The front wall of a furnace's wheeled base carries the vacuum instruments. Positions are from the base's left end and the frame's top.

- The frame below is 1,600 mm long, flush in front, with its upper edge rounded to 3 mm.
- The hood's folded top, 1.5 mm thick, butts against the wall's back. Its upper surface is 156.5 mm high as far as 1,045 mm, then 81.5 mm.
- Pump controller: 6.1 kg, case 436 × 84 × 280 mm deep, centred at 277 / 76.5 mm; M5 screws on 465 × 76.2 mm.
- Vacuum readout: 2.4 kg, case 210 × 80 × 200 mm deep, centred at 657 / 74.5 mm; M5 screws on 225 × 77 mm.
- Four buttons with 25 mm threads: at 817, 877, 937 and 997 mm, 96 mm up.

Only this wall holds the instruments. They go in from the front, where nobody can hold a nut behind. Visible surface; 40 a year.

Two instruments hang from this wall by their front plates, so it needs accurate openings and threads that stay put. I laser-cut it from 1.52 mm DC01 sheet, weld it to the hood's top and the frame, and powder-coat it.

The outline follows the stepped top, so the wall covers that sheet's cut edge. Its lower edge reaches 0.4 mm below the frame's top, because it stands on the rail's rounded corner.

Each case has 0.5 mm of play on either side. Eight 6.4 mm holes take press-in M5 nuts, so the screws need no hand behind. The controller's 60 N acts about 140 mm behind the wall. Its two lower screws therefore pull with 60 × 140 / 76.2 / 2 = 55 N each.

Above and below the controller's opening, 38 and 34 mm of sheet remain. The button holes are 25.3 mm.

CAD program (OpenSCAD, mm):

```openscad
// Hood front. x = 0 lies 470 mm right of the base's left end, y = 0 on the frame's top,
// and z = 0 is the wall's back.

$fn = 96;

SKIN_T = 1.52;
BEND_R = 2;
CLINCH_HOLE_M5 = 6.4;
BASE_X0 = -470;
STEP_X = 575;
BASE_X1 = 1130;
RAIL = 30;
PUMP_BEARER_H = 80;
POST_H = 125;
HOOD_H = POST_H + RAIL + SKIN_T;
HOOD_LOW = PUMP_BEARER_H + SKIN_T;
SKIRT_DROP = 0.38;  // the hood's edge stands on the rails' round corners

// IEC 60297, 2U
RACK_POS = [-193, 76.5];
RACK_HOLES = [465, 76.2];
RACK_CASE = [436, 84];

READOUT_POS = [187, 74.5];
READOUT_HOLES = [225, 77];
READOUT_CASE = [210, 80];

VALVE_BUTTONS = [for (k = [0:3]) [347 + 60 * k, 96]];
VALVE_BUTTON_D = 25;

function arc(centre, r, from, to, steps = 24) =
    [for (i = [0:steps]) let (a = from + (to - from) * i / steps)
        centre + r * [cos(a), sin(a)]];

module hood_face() {
    r = BEND_R + SKIN_T;
    polygon(concat(
        [[BASE_X1, -SKIRT_DROP]],
        arc([BASE_X1 - r, HOOD_LOW - r], r, 0, 90),
        arc([STEP_X + BEND_R, HOOD_LOW + BEND_R], BEND_R, 270, 180),
        arc([STEP_X - r, HOOD_H - r], r, 0, 90),
        arc([BASE_X0 + r, HOOD_H - r], r, 90, 180),
        [[BASE_X0, -SKIRT_DROP]]
    ));
}

// The opening for an instrument's case, and its four fixing holes
module instrument(pos, case, holes) {
    translate(pos) {
        square([case[0] + 1, case[1] + 1], center = true);
        for (u = [-1, 1], v = [-1, 1])
            translate([u * holes[0] / 2, v * holes[1] / 2])
                circle(d = CLINCH_HOLE_M5);
    }
}

linear_extrude(height = SKIN_T)
    difference() {
        hood_face();
        instrument(RACK_POS, RACK_CASE, RACK_HOLES);
        instrument(READOUT_POS, READOUT_CASE, READOUT_HOLES);
        for (p = VALVE_BUTTONS)
            translate(p)
                circle(d = VALVE_BUTTON_D + 0.3);
    }
```
